This post holds a grill's cooking shelf above the cover of its base and hides what runs between them. Datum: centre of its foot on the cover, z up.

The cover's top is at z = 0 and the shelf's underside at z = 41.5. Both are 0.5 mm sheet with 3.4 mm holes at (±6, ±26). M3 × 6 screws come up through the cover and a 1 mm bracket, and others down through the shelf. Two heater legs, 6.5 mm thick, pass at (±6, 0). A thermal cut-out hangs against the top at (0, −13): a hexagon 10 mm across flats and 8 mm tall, with an M4 stud 5 mm long pointing up. The shelf has an 8.5 mm hole above it.

Pans park on both sides, so keep within |x| = 20 and |y| = 50. Pressing on a corner of the grill tilts the post with 2.2 Nm. It gets hot, and spills may run in and must run out. We build 150,000 a year.

A post that is hot, wet and in view suits stainless 430. At 0.8 mm it folds from one blank in a progressive die into a box 26 × 66 × 41.5 mm, open below for the legs and the cut-out's leads.

The end walls turn in at the foot as toes, which take the cover's screws. No nut can be reached once the box is closed, so toes and top have tapped collars. Each adds 1 mm to the sheet, giving 1.8 mm of M3 thread, or 3.6 turns. If the post tilts about its long edge, the far pair of screws, 19 mm away, takes at most 2,200 / (2 × 19) = 58 N each.

The cut-out's M4 collar points up into the shelf's 8.5 mm hole. That leaves the underside flat, so the hexagon seats fully against the hot top.

Legs pass through 7.2 mm holes. The folded corners are left open at the foot, and spills drain there.

The model, in FreeCAD:

```python
"""Lower column. Tapped in its top for the shelf's screws and the cut-out, and in its toes for the cover's screws.

Here z = 0 is the top face, against the shelf; the foot on the cover is at z = -41.5.
"""

import FreeCAD as App
import Part
from FreeCAD import Vector

COVER_Z = 52.5
SHELF_Z = 94.5
TRAY_T = 0.5
COLUMN_W, COLUMN_L, COLUMN_T, COLUMN_R = 26, 66, 0.8, 1
LOWER_H = SHELF_Z - TRAY_T - COVER_Z
LEG_X = 6
LEG_HOLE_D = 7.2
CUTOUT_Y = -13
TIE_X = 6
TIE_Y = 26
TOE_Y = 21.5
COLLAR_H = 1
M3 = 3
M4 = 4
LEGS = [(-LEG_X, 0), (LEG_X, 0)]
TIES = [(x, y) for x in (-TIE_X, TIE_X) for y in (-TIE_Y, TIE_Y)]  # screws at cover and shelf


def block(w, l, h, z):
    """A box that stands on z, centred in x and y."""
    return Part.makeBox(w, l, h, Vector(-w / 2, -l / 2, z))


def edges_along(body, axis):
    """The straight edges of a box that run along an axis."""
    return [e for e in body.Edges if abs(e.tangentAt(e.FirstParameter).dot(axis)) > 0.99]


def round_top(body, r):
    """Rounds the two top edges of a box that run along y."""
    middle = body.CenterOfMass.z
    edges = [e for e in edges_along(body, Vector(0, 1, 0)) if e.CenterOfMass.z > middle]
    return body.makeFillet(r, edges)


def round_ends(body, r):
    """Rounds the four edges of a box that run along x."""
    return body.makeFillet(r, edges_along(body, Vector(1, 0, 0)))


def collars(body, places, z, d, t, h):
    """Holes with a collar drawn out of the sheet, from its face at z; a negative h points down."""
    depth = max(t, abs(h))
    rims = [Part.makeCylinder((d + t) / 2, abs(h), Vector(x, y, min(z, z + h))) for x, y in places]
    bores = [Part.makeCylinder(d / 2, 2 * depth, Vector(x, y, z - depth)) for x, y in places]
    return body.multiFuse(rims).cut(bores).removeSplitter()


def make_column(height):
    """A box folded down from its top face; each end wall turns in to a toe that is screwed to the cover below."""
    t, r, bend = COLUMN_T, COLUMN_R, COLUMN_T + COLUMN_R
    w, l = COLUMN_W - 2 * bend, COLUMN_L - 2 * bend

    # top and side walls
    sides = round_top(block(COLUMN_W, l, height, -height), bend)
    sides = sides.cut(round_top(block(COLUMN_W - 2 * t, l, height - t, -height), r))

    # toes
    ends = round_ends(block(w, COLUMN_L, height, -height), bend)
    ends = ends.cut(round_ends(block(w, COLUMN_L - 2 * t, height - 2 * t, t - height), r))
    ends = ends.cut(block(w, 2 * TOE_Y, 2 * t, -height))

    # end walls, at full width between the bends
    wall = block(COLUMN_W, t, height - 2 * bend, bend - height)
    wall_y = (COLUMN_L - t) / 2
    walls = [wall.translated(Vector(0, y, 0)) for y in (-wall_y, wall_y)]

    legs = [Part.makeCylinder(LEG_HOLE_D / 2, t, Vector(x, y, -t)) for x, y in LEGS]
    return sides.multiFuse([ends] + walls).removeSplitter().cut(legs)


column = make_column(LOWER_H)
column = collars(column, TIES, -COLUMN_T, M3, COLUMN_T, -COLLAR_H)
column = collars(column, TIES, COLUMN_T - LOWER_H, M3, COLUMN_T, COLLAR_H)
column = collars(column, [(0, CUTOUT_Y)], 0, M4, COLUMN_T, COLLAR_H)

result = column
Part.show(result)
```
